In each finger of a prosthetic hand, a turning stainless screw, No. 4-40 UNC, has to pull a linkage. This piece carries the pull from screw to links. Measure z along the screw's axis from the drive's foot.

- Screw: thread from z 6.6 to 28.2.
- Anodised aluminium frame: 5 mm bore round the screw, free from z 6.6 to 36.9. Beyond it, a flat guide face lies 3.15 mm from the axis. It ends at z 53.6, where it rounds off away from the axis.
- Links: two plates on a 3 mm cross pin parallel to that face, their inner faces 5.1 mm apart. The pin travels from z 56.5 (finger open) to 41.3. Open, the links lean 28 degrees toward the guide face; they stand upright at z 51.5, and below that lean up to 16 degrees away from it.
- Stop: a fixed 1.5 mm pin crosses the bore at z 34.3, parallel to the link pin. It must end the opening stroke 0.3 mm past open.

The drive pulls with 113 N; unpowered, the screw can hold 590 N. Sweat gets in. We need 600 a year.

The rod must be nut, slide and eye at once, so I turn it from phosphor bronze, which runs well on a stainless screw and in a greased, anodised aluminium bore. The anodising must stay whole, as sweat would eat bare aluminium beside bronze. The outside is 4.96 mm for the 5 mm bore.

From eye to tail it is 34.2 mm. Closed, the tail stops at z 7.1, just clear of the bore's floor at 6.6. Open, it is at 22.3 and still holds 5.9 mm of thread. The last 10 mm are tapped; above them a 3.5 mm bore lets the screw pass.

A 1.8 mm slot through both walls rides over the stop pin, and its lower end sets the open position. This is the weakest section, about 7 mm²: 590/7 = 84 MPa. The links bend it too. With the pin at z 47 they lean 13 degrees away from the guide face, so 590 N in the rod brings 590 x tan 13° = 136 N sideways, 10.1 mm beyond the bore: 1370 N mm on a section modulus of 8.7 mm³, or 158 MPa more. That makes 242 MPa, and each half of the slotted wall also bends by itself, which can take the peak to about 400 MPa, where hard-drawn bar yields.

The drive's 113 N gives a fifth of this, which bronze bears. For 590 N, order hard-drawn bar, and pull a sample rod with that load at z 47 before the series is made. If it stays bent, the rod needs beryllium copper.

The head is cut to 5 mm between the links and 6.2 mm across, so it slides on the guide face when the leaning links push it that way, above z 51.5. Fully open, its flat stands 0.8 mm past the end of the face, and its lower edge can lean on the rounding there. Below z 51.5 the links pull it away from the face, and the bore alone guides the rod.

The model, in CadQuery:

```python
"""Finger rod. The origin is the middle of the eye, on the link pin's axis, which is x; z runs along the screw, away from the drive's foot."""

import cadquery as cq

PIN_HOLE = 3
SCREW_D = 2.845
ROD_D, ROD_BORE, NUT_L, RODS = 4.96, 3.5, 10, {"finger": 34.2, "thumb": 23}  # from the eye to the tail, which is the nut
ROD_EYE_W, CROSSHEAD = 5, 6.2
ROD_HEAD = [(ROD_D / 2, -2.8), (3.8, -1.4), (3.8, 1.3), (2.2, 3)]  # radius, z
ROD_SLOT_W = 1.8
ROD_SLOT = (-22.3, -6.2)


def turned_part(profile):
    return cq.Workplane("XZ").polyline(profile).close().revolve(360, (0, 0), (0, 1))


kind = "finger"

tail = -RODS[kind]
rod = (
    turned_part([(SCREW_D / 2, tail), (ROD_D / 2 - 0.3, tail), (ROD_D / 2, tail + 0.3), *ROD_HEAD, (ROD_BORE / 2, ROD_HEAD[-1][1]),
                 (ROD_BORE / 2, tail + NUT_L + 0.1), (SCREW_D / 2, tail + NUT_L)])
    .intersect(cq.Workplane("XY").box(ROD_EYE_W, CROSSHEAD, 80))
    .cut(cq.Workplane("YZ").circle(PIN_HOLE / 2).extrude(4, both=True))
)
if kind == "finger":
    slot = (  # for the stop pin
        cq.Workplane("YZ")
        .center(0, sum(ROD_SLOT) / 2)
        .slot2D(ROD_SLOT[1] - ROD_SLOT[0] + ROD_SLOT_W, ROD_SLOT_W, 90)
        .extrude(ROD_D, both=True)
    )
    rod = rod.cut(slot)

result = rod
```
